Design the plate that closes the top of a router's vertical axis. It holds the heads of two guide shafts, and the motor's mount stands on it. Datum: lead screw axis, underside z = 0; y back.

- Shafts of 10 mm at x = ±25, y = 0, entering the underside by 2 mm, with M4 threads in their ends.
- Carriage below, from y = 13 to 35, 74 mm wide: M4 threads at x = ±25, y = 28. Dowels of 3 mm stand 3 mm proud at x = ±32, y = 28.
- Motor mount on top, flat from y = −21 to 23: M4 screws from above at x = ±32, y = 6, reaching 5.5 mm below its foot; 3 mm dowels at x = ±31, y = −7.
- A 20 mm coupling turns through the plate on the axis.
- One cable clip, M3, behind the mount.
- The spindle's fan passes in front at y = −22.
- If the slide is driven onto its upper stop it pushes up with 220 N.
- 1,500 a year.

The mount sits right over the shaft ends, so nothing may stand up there. The shafts are held by countersunk M4 screws, and that sets the thickness: 2 mm of seat below and 2.35 mm of countersink above leave 2.15 mm between them in a 6.5 mm plate. The same 6.5 mm gives the mount's screws full thread for their 5.5 mm.

The carriage screws stay behind the mount, where ordinary cap heads clear its edge by 1.5 mm.

Driven onto its stop, the slide bends the plate about the carriage screws: 220 × 28 / 415 = 15 MPa, with no help counted from the shafts. 6061 bar carries that easily.

I mill it from flat bar. Seats and dowel holes are cut from the underside together, so the shafts stand parallel. The middle has a 22 mm hole, 1 mm clear round the coupling.

CAD program (build123d, mm):

```python
"""Z top plate."""

import math
from functools import cache
from build123d import *

UP = (0, 0, 1)
DOWN = (0, 0, -1)
SIDES = (-1, 1)
CLEARANCE = {2.5: 2.9, 3: 3.4, 4: 4.5, 5: 5.5, 6: 6.6}
COUNTERSINK_M4 = 9.2  # ISO 10642
DRILL_POINT = 140
LEAD_IN = 0.4
DIE_RADIUS = 0.5  # default of softened(); this plate's corners take Z_PLATE_CORNER
DOWEL_DRILL = 2.8
REAMER_ROOM = 0.5
DOWEL_SLIP = (3.02, 3.5)
COUPLING_D = 20
Z_BUSH = (10, 19, 55)
SHAFT_SEAT_PLAY = 0.04  # E7 seats for the g6 shafting, which is sold ground
Z_SHAFT_SEAT = 2
X_AXIS_Y = 136
CARRIAGE_W = 74
CARRIAGE_TOP = 65
CARRIAGE_BOTTOM = -46.5
CARRIAGE_NECK = 9
COUPLING_ROOM_D = COUPLING_D + 2
PLATE_SCREW_X, PLATE_DOWEL_X = (-25, 0, 25), 32
CARRIAGE_TOP_TAPS = [(x, 2, CARRIAGE_TOP) for x in PLATE_SCREW_X[::2]]
CARRIAGE_BOTTOM_TAPS = [(x, 15, CARRIAGE_BOTTOM) for x in PLATE_SCREW_X]
CARRIAGE_TOP_DOWELS, CARRIAGE_BOTTOM_DOWELS = ([(s * PLATE_DOWEL_X, *taps[0][1:]) for s in SIDES] for taps in (CARRIAGE_TOP_TAPS, CARRIAGE_BOTTOM_TAPS))
Z_AXIS_Y, Z_SHAFT_SPAN, Z_PLATE_T, Z_PLATE_CORNER = 110, 50, 6.5, 1
Z_OFFSET = X_AXIS_Y - Z_AXIS_Y
Z_SHAFT_X = [s * Z_SHAFT_SPAN / 2 for s in SIDES]
TOP_PLATE_Y = (-21, Z_OFFSET + CARRIAGE_NECK)
TOP_PLATE_HOLES = [(x, Z_OFFSET + y, Z_PLATE_T) for x, y, _ in CARRIAGE_TOP_TAPS]
TOP_PLATE_DOWELS = [(x, Z_OFFSET + y, 0) for x, y, _ in CARRIAGE_TOP_DOWELS]
MOUNT_SCREWS = [(s * 32, 6) for s in SIDES]
MOUNT_DOWELS = [(s * 31, -7, 0) for s in SIDES]
TOP_CLIP_TAP = (0, 30, Z_PLATE_T)


def outline(points, holes=()):
    """A section through (u, v) or (u, v, corner radius), less round holes (u, v, diameter)."""
    with BuildSketch() as section:
        with BuildLine():
            Polyline(*[p[:2] for p in points], close=True)
        make_face()
        for radius in sorted({p[2] for p in points if len(p) > 2}):
            corners = [Vector(p[:2]) for p in points if p[2:] == (radius,)]
            fillet([v for v in section.vertices() if any((Vector(v) - c).length < 1e-4 for c in corners)], radius)
        for u, v, d in holes:
            with Locations((u, v)):
                Circle(d / 2, mode=Mode.SUBTRACT)
    return section.sketch


def softened(points, radius=DIE_RADIUS):
    """The same outline with a radius at each corner that has none."""
    return [p if len(p) > 2 else (*p, radius) for p in points]


def turned(profile):
    """A body of revolution about z through (radius, z)."""
    with BuildPart() as body:
        revolve(Plane.XZ * outline(profile), Axis.Z)
    return body.part


def sink(tool, points, out):
    with Locations(*[Plane(p, z_dir=out).location for p in points]):
        add(tool, mode=Mode.SUBTRACT)


def holes(points, out, d, depth):
    """Plain or flat-bottomed holes; out is the way that their mouths face."""
    sink(turned([(0, 0), (d / 2, 0), (d / 2, -depth), (0, -depth)]), points, out)


def seats(points, out, d, depth):
    """Bores with a lead-in at the mouth."""
    sink(turned([(0, 0), (d / 2 + LEAD_IN, 0), (d / 2, -LEAD_IN), (d / 2, -depth), (0, -depth)]), points, out)


def dowel_holes(points, out, fit):
    """Blind holes, drilled deeper than they are reamed."""
    (d, depth), core, drilled = fit, DOWEL_DRILL / 2, fit[1] + REAMER_ROOM
    point = core / math.tan(math.radians(DRILL_POINT / 2))
    sink(turned([(0, 0), (d / 2, 0), (d / 2, -depth), (core, -depth), (core, -drilled), (0, -drilled - point)]), points, out)


def z_plate_outline(front, back):
    half = CARRIAGE_W / 2
    return softened([(-half, front), (half, front), (half, back), (-half, back)], Z_PLATE_CORNER)


@cache
def make_z_top_plate():
    with BuildPart() as plate:
        extrude(outline(z_plate_outline(*TOP_PLATE_Y)), Z_PLATE_T, dir=UP)
        seats([(x, 0, 0) for x in Z_SHAFT_X], DOWN, Z_BUSH[0] + SHAFT_SEAT_PLAY, Z_SHAFT_SEAT)
        with Locations(*[(x, 0, Z_PLATE_T) for x in Z_SHAFT_X]):
            CounterSinkHole(CLEARANCE[4] / 2, COUNTERSINK_M4 / 2, counter_sink_angle=90)
        holes([(0, 0, Z_PLATE_T)], UP, COUPLING_ROOM_D, Z_PLATE_T)
        holes(TOP_PLATE_HOLES, UP, CLEARANCE[4], Z_PLATE_T)
        holes([(x, y, Z_PLATE_T) for x, y in MOUNT_SCREWS], UP, 4, Z_PLATE_T)
        holes([TOP_CLIP_TAP], UP, 3, Z_PLATE_T)
        dowel_holes(TOP_PLATE_DOWELS, DOWN, DOWEL_SLIP)
        holes(MOUNT_DOWELS, DOWN, DOWEL_SLIP[0], Z_PLATE_T)
    return plate.part


result = make_z_top_plate()
```
